The slide carriage of a microscope travels 75 mm sideways, driven by a pinion in the stage below it. We want the rack that hangs under the carriage.

Take the carriage's underside and right end as datum:

- The pinion has 24 teeth, module 0.5, 20°, with 0.05 mm of cut backlash. Over the full travel its axis passes from 2.5 to 77.5 mm from the right end. Its teeth lie from 0.2 to 3.2 mm below the underside.
- The rack moves in a groove 7.96 mm wide and 3.4 mm deep. The pinion's axis is 5 mm outside the groove's front edge.
- The carriage has two 2.4 mm holes, 7 and 74 mm from its right end and 9.8 mm behind the pinion's axis. They are counterbored from above and leave 2.4 mm of metal.

Play in the mesh must be removable at the bench. The teeth see at most 33 N, when the knob is pushed at a stop. One per instrument, 2,000 a year.

The groove decides the section. At 7 mm wide and 3 mm thick, the rack keeps about 0.5 mm at each side and 0.4 mm underneath. It is 81 mm long: the pinion's 75 mm path, plus 2.5 mm at one end and 3.5 mm at the other.

No screw head fits below it, so the screws come down through the carriage into two M2 threads in the rack. These lie 67 mm apart and 2.7 mm from the back edge, clear of the tooth roots. The carriage's 2.4 mm holes let the rack shift 0.2 mm each way. It is set 0.06 mm closer than standard, which takes up nearly all the backlash.

I saw it from brass C360 bar, drill and tap it, and cut the teeth along the front edge. At 33 N the teeth push it back with 33 × tan 20° = 12 N. Between the screws it then bends 12 × 67³ / (48 × 97,000 × 52) = 0.015 mm, so two screws are enough.

The model, in build123d:

```python
"""Carriage rack, where it sits in the microscope: the carriage's underside is at z = 143.5, its right end at y = 88, and +x is the front."""

import math
from collections import namedtuple
from build123d import *

Y = Vector(0, 1, 0)
Z = Vector(0, 0, 1)
CUT = Mode.SUBTRACT
MESH_SET = 0.06
PITCH = {2: 0.4, 2.5: 0.45, 3: 0.5, 4: 0.7, 5: 0.8}
Bore = namedtuple("Bore", "at along d depth tap tap_depth sink ream flat", defaults=(0, 0, 0, 0, False))


def tan(degrees):
    return math.tan(math.radians(degrees))


def at(point, z=Z, x=None):
    return Plane(origin=point, x_dir=x, z_dir=z).location


def tapped(point, along, m, depth):
    return Bore(Vector(point), along, round(m - PITCH[m], 2), depth + 3 * PITCH[m], m, depth)


MODULE = 0.5
CARRIAGE_Z = (143.5, 148.1)
CONTROL = Vector(-39, 48, 0)
X_TEETH = 24
X_RACK = (7, 88)
RACK_T = 3
X_RACK_BACK = -51.5
X_RACK_HOLES = [tapped((X_RACK_BACK + 2.7, y, CARRIAGE_Z[0]), -Z, 2, 4) for y in (X_RACK[0] + 7, X_RACK[1] - 7)]


def turned(z, outside, bore=(), edge=0.3):
    """A round piece from z upward. A step is (diameter, up to z), a cone (diameter, diameter, up to z). Square corners are broken."""
    def corners(steps):
        lows = [z, *(step[-1] for step in steps)]
        return [Vector(d / 2, h) for low, step in zip(lows, steps) for d, h in ((step[0], low), (step[-2], step[-1]))]

    top, inside = outside[-1][-1], corners(bore or [(0, outside[-1][-1])])
    ring = corners(outside) + inside[::-1]
    ring = [p for p, q in zip(ring, ring[1:] + ring[:1]) if p != q]
    points = []
    for before, p, after in zip(ring[-1:] + ring, ring, ring[1:] + ring[:1]):
        a, b = p - before, after - p
        square = edge and p.X and (p.Y in (z, top) or p not in inside) and a.normalized().cross(b.normalized()).Z > 0.999 and min(a.length, b.length) > 2.5 * edge
        points += [p - a.normalized() * edge, p + b.normalized() * edge] if square else [p]
    with BuildPart() as piece:
        with BuildSketch(Plane.XZ):
            Polygon(*points, align=None)
        revolve(axis=Axis.Z)
    return piece.part


def drill(holes):
    for h in holes:
        d = h.ream or h.d
        wide = h.tap or d
        steps = [(h.sink, wide, (h.sink - wide) / 2)] * bool(h.sink) + [(h.tap, h.tap_depth)] * bool(h.tap)
        add(at(h.at, h.along) * turned(-0.5, [(h.sink or wide, 0), *steps, (d, h.depth), (d, 0, h.depth + 0.3 * d * (not h.flat))], edge=0), mode=CUT)


def drilled(blank, holes):
    with BuildPart() as piece:
        add(blank)
        drill(holes)
    return piece.part


def block(x, y, z, draft=0, r=0, tip=0):
    """A block between two x, two y and two z; it narrows by draft from the first z to the second, where tip rounds it."""
    with BuildPart() as piece:
        with BuildSketch(Plane.XY.offset(z[0])), Locations((sum(x) / 2, sum(y) / 2)):
            RectangleRounded(abs(x[1] - x[0]), abs(y[1] - y[0]), r) if r else Rectangle(abs(x[1] - x[0]), abs(y[1] - y[0]))
        extrude(amount=z[1] - z[0], taper=draft)
        if tip:
            fillet(piece.edges().group_by(Axis.Z)[-(z[1] > z[0])], tip)
    return piece.part


def racked(blank, place, span):
    """Rack teeth along the place's x, pointing along its y; a tooth stands at its origin, on the pitch line."""
    step, gap = math.pi * MODULE, MODULE * math.pi / 4
    half = [(gap - 1.25 * MODULE * tan(20), -1.25 * MODULE), (gap + 1.2 * MODULE * tan(20), 1.2 * MODULE)]
    with BuildPart() as rack:
        add(blank)
        with BuildSketch(Plane(place)), Locations(*[((k + 0.5) * step, 0) for k in range(math.floor(span[0] / step), math.ceil(span[1] / step))]):
            Polygon(*half, *[(-u, v) for u, v in half[::-1]], align=None)
        extrude(amount=10, both=True, mode=CUT)
    return rack.part


X_MESH = at(CONTROL + Vector(MESH_SET - MODULE * X_TEETH / 2, 0, CARRIAGE_Z[0]), -Z, Y)

blank = block((X_RACK_BACK, X_MESH.position.X + MODULE - MESH_SET), X_RACK, (CARRIAGE_Z[0] - RACK_T, CARRIAGE_Z[0]))

result = racked(drilled(blank, X_RACK_HOLES), X_MESH, [y - CONTROL.Y for y in X_RACK])
```
